Close the underside of a drone's camera head and carry what stands in it. One per head, 100 a year.

Datum: x right and y back from the gimbal's centre; the frame's lower face is at z = -27.5. The frame's outline is x = -40 to 75, y = -69.5 to 44, with the right rear corner cut off by 21 x 23 mm and the rear corners rounded to 5 mm. A front plate continues flush at y = -69.5.

M2 threads in the frame: x = -36 at y = -61, -31, 38; x = 71 at y = -61, -31, 17. Screws from below also hold a zoom camera at (-14, -40) and (-14, 24), a thermal camera at (48, -30) and (60, -30), and board posts at (34 ± 23, 7 ± 23).

The contents pull with 25 N in a 10 g shock. Nothing may stand out below, and 5 mm of depth is free. Rain hits it, and every gram loads the gimbal.

The floor is a 3 mm plate of 6061-T6, milled on both sides and anodised, with the frame's own outline.

Most of it need not be 3 mm thick for 25 N, so the inside is pocketed down to 1.1 mm within the frame's walls. A flat rim stays all round as the sealing face.

The screws decide where metal remains. The countersink for an M2 head is 1.05 mm deep and would leave almost nothing of a 1.1 mm floor. So each of the eight inner screws keeps a round pad, 7 mm across, at the full 3 mm; the cameras and posts stand on these pads. The pad nearest the cut corner runs on into the rim. No end mill can leave the two inner corners sharp where it meets the rim, so they have a radius of 1.5 mm, for a 3 mm cutter. The six frame screws pass through the rim itself.

All fourteen heads lie flush below. The outer edge has a 1 mm chamfer, except at the front, where the floor must meet the front plate without a notch.

The part in CadQuery (millimetres):

```python
"""Head floor. Built upside down: the frame's lower face is z = 0 here, the outside is at z = 3, and the brief's x becomes 35 - x."""

import cadquery as cq

HEAD_LEFT = -40
HEAD_W = 115
HEAD_FRONT = -69.5
HEAD_BACK = 44
HEAD_X, HEAD_RIGHT = HEAD_LEFT + HEAD_W / 2, HEAD_LEFT + HEAD_W
HEAD_CUT = (21, 23)  # the far rear corner is cut back to pass under the pan motor
HEAD_WALL = 1.4
HEAD_FRONT_WALL = 4
HEAD_CORNER = 5
HEAD_LID = 3
LID_FLOOR = 1.1
LID_EDGE = 1
HEAD_SCREWS = [(x, y) for x, last in ((HEAD_LEFT + 4, HEAD_BACK - 6), (HEAD_RIGHT - 4, HEAD_BACK - HEAD_CUT[1] - 4)) for y in (-61, -31, last)]
ZOOM_X = -14
THERMAL_X = 54
ZOOM_SCREWS = [(ZOOM_X, -40), (ZOOM_X, 24)]
THERMAL_SCREWS = [(THERMAL_X - 6, -30), (THERMAL_X + 6, -30)]
CONTROL_AT = (34, 7)
CONTROL_PITCH = 46
HEAD_REAR_WALL, HEAD_RIGHT_WALL = 4.4, 3  # they also balance the cameras about tilt, and the tilt motor about roll
HEAD_BOSS, HEAD_RIB, LEFT_RIBS, RIGHT_RIBS = 6.4, 3, (5,), (-6,)  # how far the screws' bosses reach in; the height and places of the side walls' ribs
CLEAR = {2: 2.4, 2.5: 2.9, 3: 3.4, 4: 4.5, 5: 5.5}
SUNK_HEAD = {2: 4.5, 2.5: 5.6}


def grid(dx, dy, at=(0, 0)):
    return [(at[0] + i * dx / 2, at[1] + j * dy / 2) for i in (-1, 1) for j in (-1, 1)]


def rounded_prism(points, height, radius):
    """A prism on a counterclockwise outline with each convex corner rounded, as a cutter leaves a pocket."""
    sharp = [
        cq.Vector(x, y, height / 2)
        for (x0, y0), (x, y), (x1, y1) in zip(points[-1:] + points[:-1], points, points[1:] + points[:1])
        if (x - x0) * (y1 - y) - (y - y0) * (x1 - x) > 0
    ]
    return (
        cq.Workplane("XY")
        .polyline(points)
        .close()
        .extrude(height)
        .edges("|Z")
        .filter(lambda e: any((e.Center() - corner).Length < 0.01 for corner in sharp))
        .fillet(radius)
    )


CONTROL_SCREWS = grid(CONTROL_PITCH, CONTROL_PITCH, CONTROL_AT)


def head_room(height):
    """The inside of the head, round the bosses of the lid screws and the ribs of the side walls."""
    front, back, crest, slope = HEAD_FRONT + HEAD_FRONT_WALL, HEAD_BACK - HEAD_REAR_WALL, 1.5, HEAD_CUT[1] / HEAD_CUT[0]

    def side(screws, ribs, wall):
        """A side wall from front to back: how far in, and where."""
        ridge = lambda y, reach: [(wall, y - crest - reach + wall), (reach, y - crest), (reach, y + crest), (wall, y + crest + reach - wall)]
        first, middle, last = (ridge(y, HEAD_BOSS) for x, y in screws)
        return [(HEAD_BOSS, front), *first[2:], *middle, *(corner for y in ribs for corner in ridge(y, wall + HEAD_RIB)), *last[:2]]

    *left, (_, last_boss) = side(HEAD_SCREWS[:3], LEFT_RIBS, HEAD_WALL)
    right = side(HEAD_SCREWS[3:], RIGHT_RIBS, HEAD_RIGHT_WALL)
    cut_start, cut_end = HEAD_RIGHT - HEAD_BOSS, HEAD_RIGHT - HEAD_CUT[0] - HEAD_WALL / 2 + (HEAD_REAR_WALL - HEAD_WALL) / slope
    points = [
        *[(HEAD_RIGHT - x, y) for x, y in right],
        (cut_start, back - (cut_start - cut_end) * slope),
        (cut_end, back),
        (HEAD_LEFT + HEAD_BOSS + back - last_boss, back),
        *[(HEAD_LEFT + x, y) for x, y in reversed(left)],
    ]
    return rounded_prism(points, height, 4.9)


FLOOR_SCREWS = [*ZOOM_SCREWS, *THERMAL_SCREWS, *CONTROL_SCREWS]
DEPTH = HEAD_LID - LID_FLOOR

# the last screw's pad runs into the cut corner
pad_x, pad_y = FLOOR_SCREWS[-1]
corner_pad = (
    cq.Workplane("XY", origin=(pad_x, pad_y, 0))
    .transformed(rotate=(0, 0, 45))
    .center(3.5, 0)
    .slot2D(14, 7)
    .extrude(DEPTH)
)
pocket = (
    head_room(DEPTH)
    .cut(corner_pad)
    .edges("|Z")
    .edges(cq.selectors.BoxSelector((pad_x + 1, pad_y + 1, 0), (pad_x + 7, pad_y + 7, DEPTH)))
    .fillet(1.5)  # where that pad meets the rim, for a 3 mm cutter
)
pads = cq.Workplane("XY").pushPoints(FLOOR_SCREWS[:-1]).circle(3.5).extrude(DEPTH)

# A lid with its inside on z = 0; pads stay under the screws.
lid = (
    cq.Workplane("XY")
    .polyline([
        (HEAD_LEFT, HEAD_FRONT),
        (HEAD_RIGHT, HEAD_FRONT),
        (HEAD_RIGHT, HEAD_BACK - HEAD_CUT[1]),
        (HEAD_RIGHT - HEAD_CUT[0], HEAD_BACK),
        (HEAD_LEFT, HEAD_BACK),
    ])
    .close()
    .extrude(HEAD_LID)
    .edges("|Z")
    .filter(lambda e: e.Center().y > 0)
    .fillet(HEAD_CORNER)
    .faces(">Z")
    .edges("not <Y")
    .chamfer(LID_EDGE)
    .cut(pocket.cut(pads))
    .faces(">Z")
    .workplane(origin=(0, 0, HEAD_LID))
    .pushPoints(FLOOR_SCREWS + HEAD_SCREWS)
    .cskHole(CLEAR[2], SUNK_HEAD[2], 90)
)

# the floor lies outside up
result = lid.mirror("YZ", (HEAD_X, 0, 0))
```
